A mitre gear drives this shaft, which turns a rear wheel of a tank crawler and, by chain, the front one. From the side rail's inner face, outward positive, it carries a 6004 bearing at −99 to −87 mm, a loose spacer, the gear (20 mm bore, 6 mm key) at −41 to −21, a second 6004 at −18 to −6, a seal sleeve (20 mm bore) to 14.35, a slinger to 16.35, a sprocket (20 mm bore, 6 mm key) to 41.35 and a wheel hub (15 mm bore, 5 mm key) to 89. The gear goes on from the inner end. Peak torque is 13.5 N·m, and a landing puts 425 N on the wheel at 65 mm. Water at 3 bar must not creep under the sleeve; 24 shafts are made a year.

The outer half stands in water, so the shaft is 316, turned, with milled keyways and ground bearing seats.

A 26 mm collar, 3 mm wide, separates gear and outer bearing and locates both. Inboard of it the shaft is a hair under 20 mm, so the gear slides over the inner bearing's seat; that ring is bonded on.

Outside, one M8 screw in the shaft's end clamps hub, sprocket, slinger and sleeve against the outer bearing. For that, the step down to 15 mm comes 0.85 mm before the sprocket ends, and the shaft stops 2 mm short of the hub's end.

A groove for a 1.5 mm O-ring seals the sleeve. On landing it is also the most stressed section, 17.6 mm across: 425 N × 58 mm / 535 mm³ = 46 MPa, against roughly 205 MPa yield. At peak torque the hub key sees 1800 N / (15 × 2 mm) = 60 MPa.

CAD program (CadQuery, mm):

```python
"""Rear axle."""

import cadquery as cq

PITCH = {3: 0.5, 4: 0.7, 5: 0.8, 6: 1, 8: 1.25, 10: 1.5}  # ISO metric coarse threads
BEARING_D = 20
BEARING_W = 12
SLEEVE_RING = 7
CAP_L = 18
COLLAR_D = 26
REAR_BEARING_Z = -99
GEAR_BACK_Z = -21
AXLE_STEP_Z = 40.5
AXLE_END_Z = 87
AXLE_END_D = 15
SPROCKET_KEY, HUB_KEY, GEAR_KEY = (28, 6, 20, BEARING_D), (55, 5, 20, AXLE_END_D), (-31, 6, 14, BEARING_D)  # DIN 6885: middle, width, length, shaft; the hub's key ends short of the end bolt's hole
KEY_DEPTH = {4: 2.5, 5: 3, 6: 3.5}
GROOVE = {1.5: (2.15, 1.2), 2: (2.65, 1.6), 3: (4, 2.4)}  # ISO 3601 O-ring grooves by cord: width, depth


def tapped(body, face, m, depth):
    """A blind thread in the middle of a face, drilled three pitches deeper than it is tapped."""
    return body.faces(face).workplane(origin=(0, 0, 0)).cboreHole(round(m - PITCH[m], 1), m, depth, depth + 3 * PITCH[m])


def groove(d, start, cord, play=0.04):
    """The four corners of an O-ring groove in a plug for a bore d."""
    width, depth = GROOVE[cord]
    r = d / 2 - play
    return [(r, start), (d / 2 - depth, start), (d / 2 - depth, start + width), (r, start + width)]


def keyway(middle, width, length, shaft):
    plane = cq.Plane(origin=(shaft / 2 - KEY_DEPTH[width], 0, middle), xDir=(0, 0, 1), normal=(1, 0, 0))
    return cq.Workplane(plane).slot2D(length, width).extrude(width)


def axle_end():
    """The profile that all axles share, from the collar outward: bearing seat, seal and sprocket land, hub seat."""
    seat, land, end = BEARING_D / 2 + 0.005, BEARING_D / 2 - 0.01, AXLE_END_D / 2 - 0.01
    ring = groove(BEARING_D, SLEEVE_RING, 1.5, play=0.01)
    return [(COLLAR_D / 2, -CAP_L), (seat, -CAP_L), (seat, BEARING_W - CAP_L), (land, BEARING_W - CAP_L + 1), *ring, (land, AXLE_STEP_Z - 1.5), (land - 0.5, AXLE_STEP_Z), (end, AXLE_STEP_Z), (end, AXLE_END_Z - 0.5), (end - 0.5, AXLE_END_Z), (0, AXLE_END_Z)]


r, z = BEARING_D / 2 - 0.01, REAR_BEARING_Z
axle = (
    cq.Workplane("XZ")
    .polyline([(0, z), (r - 0.5, z), (r, z + 0.5), (r, GEAR_BACK_Z), (COLLAR_D / 2, GEAR_BACK_Z), *axle_end()])
    .close()
    .revolve(360, (0, 0), (0, 1))
)
for key in (GEAR_KEY, SPROCKET_KEY, HUB_KEY):
    axle = axle.cut(keyway(*key))
axle = tapped(axle, ">Z", 8, 18)

result = axle
```
